Two gull-wing doors of about 5 kg each hang from one member along the middle of a cabin roof, directly above the passenger's view and just ahead of the head. It runs from an upright sheet former at x 622 to a cross tube of 25 mm diameter, rising 13 degrees toward the rear, with its middle 36 mm below the line of the hinges; along that line the cross tube's front side lies 603 mm from the start. Two 8 mm hinge plates straddle it 480 mm apart, and one door open alone twists it with about 22 N m. Twenty are built a year, all welded.

Twist is what matters here, because one door will often be open while the other is shut. That calls for a closed section, and it should be shallow, since it hangs over the passenger.

I lay a 40 × 20 × 2 tube of 6061 flat. Its walls enclose 38 × 18 mm, so 22 N m gives a shear of 22,000 / (2 × 684 × 2) = 8 MPa. Both doors at 3 g, about 300 N taken at midspan, bend it with 45 N m, which is 31 MPa. The width also gives the hinge plates a broad seat to straddle and weld to.

The front end is sawn at 13 degrees to stand flat on the upright former. At the rear a square end would not do: on the round cross tube it touches only at mid-height, and its top and bottom walls stand 3 to 5 mm off, too far to weld in a 2 mm wall. So this end runs 5 mm past the cross tube's front side at top and bottom, and is coped across its width to a radius of 12.5 mm, so that it fits the cross tube all round. Both ends are closed by welding, so a 4 mm hole in the underside lets the hot air out.

The model, in CadQuery:

```python
"""Spine, drawn level along x from the middle of its front end, with its underside at -z; in the cabin it starts at x 622 and rises 13 degrees."""

import math
import cadquery as cq

TUBE_WALL = 2
BEAM = 40
VENT = 4
SHEET = 2
FRONT_X = 620
ROOF_FORK_D = 25  # the round cross tube behind the spine
SPINE_END = 510
HINGE_AT = (705, 1265)
HINGE_SLOPE = 13
SPINE_W, SPINE_H, SPINE_DROP = 40, 20, 36


def sin(angle):
    return math.sin(math.radians(angle))


def cos(angle):
    return math.cos(math.radians(angle))


def tan(angle):
    return math.tan(math.radians(angle))


HINGE = cq.Plane(origin=(HINGE_AT[0], 0, HINGE_AT[1]), xDir=(0, 1, 0), normal=(cos(HINGE_SLOPE), 0, sin(HINGE_SLOPE)))
SPINE_START = cq.Vector(FRONT_X + SHEET, 0, HINGE_AT[1] + (FRONT_X + SHEET - HINGE_AT[0]) * tan(HINGE_SLOPE) - SPINE_DROP / cos(HINGE_SLOPE))
SPINE_L = SPINE_END + ROOF_FORK_D / 2 - HINGE.toLocalCoords(SPINE_START).z  # to the middle of the round cross tube, before coping

half_h = SPINE_H / 2
bevel = half_h * tan(HINGE_SLOPE)
cope_x = SPINE_L - math.sqrt((ROOF_FORK_D / 2) ** 2 - half_h ** 2)

# Side view: bevelled front end, rear end coped to the round cross tube
spine = (
    cq.Workplane("XZ", origin=(0, SPINE_W / 2, 0))
    .moveTo(-bevel, -half_h)
    .lineTo(cope_x, -half_h)
    .threePointArc((SPINE_L - ROOF_FORK_D / 2, 0), (cope_x, half_h))
    .lineTo(bevel, half_h)
    .close()
    .extrude(SPINE_W)
)

bore = (
    cq.Workplane("YZ", origin=(-SPINE_H, 0, 0))
    .rect(SPINE_W - 2 * TUBE_WALL, SPINE_H - 2 * TUBE_WALL)
    .extrude(SPINE_L + 2 * SPINE_H)
)

# Lets the welding heat out of a closed tube.
vent = cq.Workplane("XY", origin=(BEAM, 0, -half_h)).circle(VENT / 2).extrude(SPINE_H / 4)

result = spine.cut(bore).cut(vent)
```
